A robot dock's inner frame separates mains parts from the pumps below and forms the robot's bay. Datum: back plane X 0, centre Y 0, floor Z 0.

- Rests on four housing posts at Z 146: (−20, ±148), (−58, ±130). The bay wall's foot stands on the dock's base at Z 31, from Y ±56 outward.
- Robot: radius 175, parked about (−264, 0), below Z 122.
- Bay openings at Y 0: nozzle 8 mm, Z 78; drain 11 mm, Z 49; beacon 80 × 18, Z 119. Contacts 23 × 13 at Y ±54.5, Z 95. Ports 47 mm high at ±49.5°, Z 82. Air pipe 7 mm, Y 30, Z 63. Dryer air enters at Y ±9 to ±50, below Z 54, and between them below Z 40.
- Dust goes from the +Y port to a 26 mm bore at (−110, 124).
- Carries the tank well at (−56, ±100), Z 293, and a drip shield at (−14, ±97), Z 232. Total load from above: about 120 N.
- Screwed to the deck on 8 mm bosses: bag chamber (−71, −5), (−71, 140), (−214, −34); fan cover (−203, −60), (−203, −130), (−67, −135), (−67, −42); power supply (−36 ± 22.25, 50 ± 34.95); control board (−32 ± 20, −40 ± 42). Chamber and fan cover carry the front of the tank well.
- Cover switch: two pegs at (−215, −80 ± 3.25), Z 157. Dust bag: underside at Z 153.6.
- Screwed on from below: contacts at (−72.1, ±59.8), Z 130; beacon at (−70, 0), Z 100.
- Dust fan, 1.1 kg: axis X −135, Z 210; 118 mm rings at Y −47 and −79.
- Hoses to 10 mm pass through; fingers must not. Flame-retardant.
- 400,000 a year.

Deck and bay wall are one moulding, so the robot's contacts, nozzle and seals all take their places from the same tool. The deck is 3 mm thick at Z 146. The wall hangs from it on a 181 mm radius, 6 mm larger than the robot. It is 4.2 mm thick at the top, and 0.6° of draft on each face over 115 mm thins it to 1.8 mm at its foot. The foot stands on the base, and bears the load that lies in front of the posts.

The openings inside the bay's wall are cut along X, even the angled ports, so one slide cores them. The notches for the dryer's air reach the wall's foot and need none. A duct moulded behind the wall takes dust from the port to the bore; it is open below for its core and closed by a cap.

Tall hollow posts carry well and shield. Short pilots on the well's posts centre it. Two curved saddles cradle the fan's rings. Holes for hoses and plugs are at most 11.5 mm across their narrow side.

The posts for beacon and contacts are cored from the deck, 3.6 mm wide at the top. In the beacon's post a 4.4 mm core would reach 0.2 mm under the bag chamber's boss at (−71, −5), and its pin couldn't draw. The 3.6 mm core clears the boss by 0.16 mm, and its pin stays round.

The material is ABS V0, because mains parts sit directly on the deck.

The model, in build123d:

```python
"""Dock frame."""

import math
from build123d import *

def polar(radius, angle, centre=(0, 0)):
    return centre[0] + radius * math.cos(math.radians(angle)), centre[1] + radius * math.sin(math.radians(angle))


def both(*points):
    """The points on the left, then their mirror images on the right."""
    return [(x, side * y) for side in (1, -1) for x, y in points]


DOCK_WALL = 3
DRAFT = 0.6
SMALL, SCREW, LARGE = 2.2, 2.9, 3.5  # tapping screws
PILOT = {SMALL: 1.85, SCREW: 2.45, LARGE: 2.8}
BOSS = 8  # height of a boss on the deck
LEAN = 0.0105  # the bay wall's draft, mm per mm
PLATE_ANGLE = 17.3
SWITCH_HOLES = [(7, -3.25), (7, 3.25)]
CHEEK = -176.5
BASE_TOP = 31
FRAME_Z = 146
FRAME_POSTS = both((-20, 148), (-58, 130))
BAY, BAY_R = (-264, 0), 181
PORT_Y = 137.8
PORT_Z = 82
PORT_SIZE = (46, 47)
DUCT_FOOT = 57
CONTACTS = both(polar(201, PLATE_ANGLE, BAY))
CONTACT_ROOT = 130
CONTACT_TOP = 100
CONTACT_WINDOW_Y = 54.5
BEACON, PEG = (-70, 0), 6  # PEG: from a single screw to the peg that clocks its piece
NOZZLE_Z = 78
DRAIN_Z = 49
AIR_OUTLET = (30, 63)
BAG_SPIGOT = (-110, 124)
BAG_Z = 153.6
COVER_SWITCH = (-222, -80)
COVER_SWITCH_Z = 157
CHAMBER_FEET = [(-71, -5), (-71, 140), (-214, -34)]
FAN, FAN_D, FAN_Y = (-135, 210), 110, (-133, -33)  # x and z of its axis
FAN_COVER_FEET = [(-203, -60), (-203, -130), (-67, -135), (-67, -42)]
WELL_FLOOR = 302
WELL_POSTS = both((-56, 100))
SUPPLY_HOLES = [(-36 + x, 50 + y) for x in (-22.25, 22.25) for y in (-34.95, 34.95)]
CONTROL_HOLES = [(-32 + x, -40 + y) for x in (-20, 20) for y in (-42, 42)]
SHIELD_POSTS, SHIELD_Z = both((-14, 97)), 232


def bearing_of(a, b):
    return math.degrees(math.atan2(b[1] - a[1], b[0] - a[0]))


def radial(angle, centre=(0, 0)):
    """A sketch plane that looks outward at that angle: x runs round, y is the height, z the radius."""
    return Plane((*centre, 0), (*polar(1, angle + 90), 0), (*polar(1, angle), 0))


def poly(*corners):
    """An outline through corners (x, y) or (x, y, radius)."""
    points, runs = [Vector(c[:2]) for c in corners], []
    for k, corner in enumerate(corners):
        here = points[k]
        if len(corner) < 3 or not corner[2]:
            runs.append([here])
            continue
        back, on = (points[k - 1] - here).normalized(), (points[(k + 1) % len(points)] - here).normalized()
        half = math.radians(back.get_angle(on)) / 2
        reach = corner[2] / math.tan(half)
        runs.append([here + back * reach, here + (back + on).normalized() * corner[2] * (1 / math.sin(half) - 1), here + on * reach])
    edges = []
    for run, following in zip(runs, runs[1:] + runs[:1]):
        if len(run) == 3:
            edges.append(Edge.make_three_point_arc(*run))
        if (following[0] - run[-1]).length > 1e-6:
            edges.append(Edge.make_line(run[-1], following[0]))
    face = Face(Wire(edges))
    return face if face.normal_at().Z > 0 else -face


def rect(x0, x1, y0, y1, r=0):
    return poly((x0, y0, r), (x1, y0, r), (x1, y1, r), (x0, y1, r))


def panel(centre, width, height, r=0, turn=0):
    return Pos(*centre) * Rot(0, 0, turn) * rect(-width / 2, width / 2, -height / 2, height / 2, r)


def disc(centre, d):
    return Pos(*centre) * Face(Wire.make_circle(d / 2))


def discs(centres, d):
    return [disc(c, d) for c in centres]


def ring(centre, outer, inner):
    return disc(centre, outer) - disc(centre, inner)


def strip(a, b, width):
    """A slot from a to b with round ends."""
    return hull(a, width, b, width)


def hull(a, first, b, second):
    """The outline round two circles of these diameters."""
    line, side = bearing_of(a, b), math.degrees(math.acos((first - second) / 2 / math.dist(a, b)))
    near, far = [polar(first / 2, line + t, a) for t in (side, 180, -side)], [polar(second / 2, line + t, b) for t in (-side, 0, side)]
    return Face(Wire([Edge.make_three_point_arc(*near), Edge.make_line(near[2], far[0]), Edge.make_three_point_arc(*far), Edge.make_line(far[2], near[0])]))


def merged(*outlines):
    return outlines[0].fuse(*outlines[1:]).faces()[0]


def drawn(sketch, z0, z1, taper=DRAFT, on=Plane.XY):
    """The sketch extruded from z0 to z1, narrowing on the way by its draft."""
    faces = [f for s in (sketch if isinstance(sketch, list) else [sketch]) for f in s.faces()]
    solids = []
    for face in faces:
        solid = extrude(Pos(0, 0, z0) * face, abs(z1 - z0), (0, 0, z1 - z0), mode=Mode.PRIVATE).solid()
        if taper:
            walls = [f for f in solid.faces() if f.bounding_box(optimal=False).size.Z > abs(z1 - z0) / 2]
            solid = solid.draft(walls, Plane((0, 0, z0), z_dir=(0, 0, z1 - z0)), taper)
        solids.append(on.location * solid)
    return solids


def turned(*profile, at=(0, 0), arc=(0, 360)):
    """A profile of (radius, z) corners, revolved about an upright axis."""
    solid = revolve(Plane.XZ * poly(*profile), Axis.Z, arc[1] - arc[0], mode=Mode.PRIVATE).solid()
    return Pos(*at) * Rot(0, 0, arc[0]) * solid


def across(sketch, y0, y1):
    """A sketch of (x, z), extruded from y0 to y1."""
    return drawn(sketch, -y0, -y1, 0, Plane.XZ)


def pad(sketch, z0, z1, taper=DRAFT, on=Plane.XY):
    add(drawn(sketch, z0, z1, taper, on))


def pocket(sketch, z0, z1, taper=DRAFT, on=Plane.XY):
    cut(drawn(sketch, z0, z1, taper, on))


def cut(tools):
    add(tools, mode=Mode.SUBTRACT)


def holes(centres, d, z0, z1, on=Plane.XY):
    """Cored holes; the long ones have draft."""
    pocket(discs(centres, d), z0, z1, 0.55 if abs(z1 - z0) > 4 * d else 0, on)


def bosses(centres, z0, z1, screw=SCREW, floor=None):
    """Screw bosses from z0 to z1, with a pilot hole down to floor."""
    pad(discs(centres, 2.1 * screw + 0.02 * abs(z1 - z0)), z0, z1)
    holes(centres, PILOT[screw], z1, z0 if floor is None else floor)


def bay_drum(inset=0.0):
    """The room of the bay, grown into its wall by inset."""
    return turned((0, 25), (BAY_R + inset + LEAN * (FRAME_Z - 25), 25), (BAY_R + inset, FRAME_Z), (0, FRAME_Z), at=BAY)


def port_opening(side):
    return [(drawn(panel((-side * PORT_Y, PORT_Z), 31, PORT_SIZE[1], 3), 120, 171, 0, radial(180))[0] & bay_drum(4.6)).solid()]


def bay_openings():
    cuts = [panel((s * CONTACT_WINDOW_Y, CONTACT_TOP - 5), 23, 13, 1.5) for s in (1, -1)] + [disc((0, NOZZLE_Z), 8.06), disc((0, DRAIN_Z), 11), panel((0, 119), 80, 18, 3)]
    return drawn([*cuts, disc((-AIR_OUTLET[0], AIR_OUTLET[1]), 7)], 76.5, 100, 0, radial(180))


def bay_notches():
    """The dryer's air comes in on both sides of the drain and under it."""
    return drawn([rect(-95, -70, 9, 50), rect(-95, -70, -50, -9)], BASE_TOP - 1, 54) + drawn(rect(-95, -70, -10, 10), BASE_TOP - 1, DRAIN_Z - 9)


def dust_duct(grow=0.0):
    """The plan of the duct that leads from the dust port up to the bag; both its ends close on the bay's wall."""
    return poly((-168 - grow, 150), (-168 - grow, 160.5 + grow), (-96 + grow, 160.5 + grow, 14 + grow), (-96 + grow, 110 - grow, 14 + grow), (-135, 110 - grow)) - disc(BAY, 2 * (BAY_R + 3.2 - grow))


def fan_rings():
    return FAN_Y[1] - 14, FAN_Y[1] - 46


def shifted(points, origin):
    return [(origin[0] + x, origin[1] + y) for x, y in points]


top = FRAME_Z + DOCK_WALL
with BuildPart() as frame:
    pad(poly((-228, -164.3, 24), (-4.7, -165.3, 9), (-4.7, 165.3, 9), (-228, 164.3, 24)), FRAME_Z, top, 0)
    wall = (ring(BAY, 2 * BAY_R + 8.4, 2 * BAY_R) & rect(CHEEK + 0.5, 0, -165, 165)).face()
    pad([wall], FRAME_Z, BASE_TOP)
    duct = drawn(dust_duct(2.6).face(), FRAME_Z, DUCT_FOOT)[0]
    add(duct - drawn(dust_duct().face(), DUCT_FOOT, FRAME_Z, 0.55))
    cut([*port_opening(1), *port_opening(-1), *bay_openings(), *bay_notches()])
    pad(disc(BAG_SPIGOT, 36), top, top + 1.5, 0)
    pad([rect(-215, -85, 10, 12), rect(-215, -85, 80, 82), rect(-215, -135, 130, 132)], top, BAG_Z)  # the bag slides in on these
    pad(disc(BAG_SPIGOT, 32), top + 1.5, top + 7.5, 1)
    pocket(disc(BAG_SPIGOT, 26), FRAME_Z, top + 7.5, 1)
    for centre, end in (*((c, CONTACT_ROOT) for c in CONTACTS), (BEACON, CONTACT_TOP)):
        peg = polar(PEG, bearing_of(BAY, centre), centre)
        add(drawn(merged(disc(centre, 8), strip(centre, peg, 3.6)), FRAME_Z + 1, end) + drawn(disc(peg, 2.04), end, end - 1.2, 0))
        cut(drawn(disc(centre, 3.6), top, end + 8) + drawn(disc(centre, PILOT[SMALL]), end, end + 8, 0))  # the beacon's core must clear the chamber's boss beside it
    pegs = shifted(SWITCH_HOLES, COVER_SWITCH)
    add(drawn(discs(pegs, 4), top - 1, COVER_SWITCH_Z - 2.9) + drawn(discs(pegs, 1.94), COVER_SWITCH_Z - 3, COVER_SWITCH_Z + 2.5, 0))
    pad([ring(c, 13, 9) for c in FRAME_POSTS], FRAME_Z, FRAME_Z - 2.8, 0)
    add(drawn(discs(WELL_POSTS, 14), top - 1, WELL_FLOOR - 12) + drawn(discs(WELL_POSTS, 9.08), WELL_FLOOR - 12, WELL_FLOOR - 9, 0))
    cut(drawn(discs(WELL_POSTS, 9.5), FRAME_Z, WELL_FLOOR - 21) + drawn(discs(WELL_POSTS, PILOT[LARGE]), WELL_FLOOR - 9, WELL_FLOOR - 21, 0.55))
    pad(discs(SHIELD_POSTS, 12), top - 1, SHIELD_Z)
    cut(drawn(discs(SHIELD_POSTS, 7.6), FRAME_Z, SHIELD_Z - 10) + drawn(discs(SHIELD_POSTS, PILOT[SCREW]), SHIELD_Z, SHIELD_Z - 10, 0.55))
    bosses(CHAMBER_FEET + FAN_COVER_FEET + SUPPLY_HOLES + CONTROL_HOLES, top - 1, top + BOSS, floor=top - 1)
    saddles = drawn([rect(FAN[0] - 45, FAN[0] + 45, y - 1.5, y + 1.5) for y in fan_rings()], top - 1, FAN[1] - 30)
    add(Compound(saddles) - across(disc(FAN, FAN_D + 7.6), -150, 0))
    ways = [*discs([(-34, 113), (-30, 126)], 10), disc((-21, 114), 11.5), rect(-34, -24, -130, -102, 4)]  # for hoses and plugs, too narrow for a finger
    pocket(discs(FRAME_POSTS, 3.8) + ways, top, FRAME_Z, 0)

result = frame.part
```
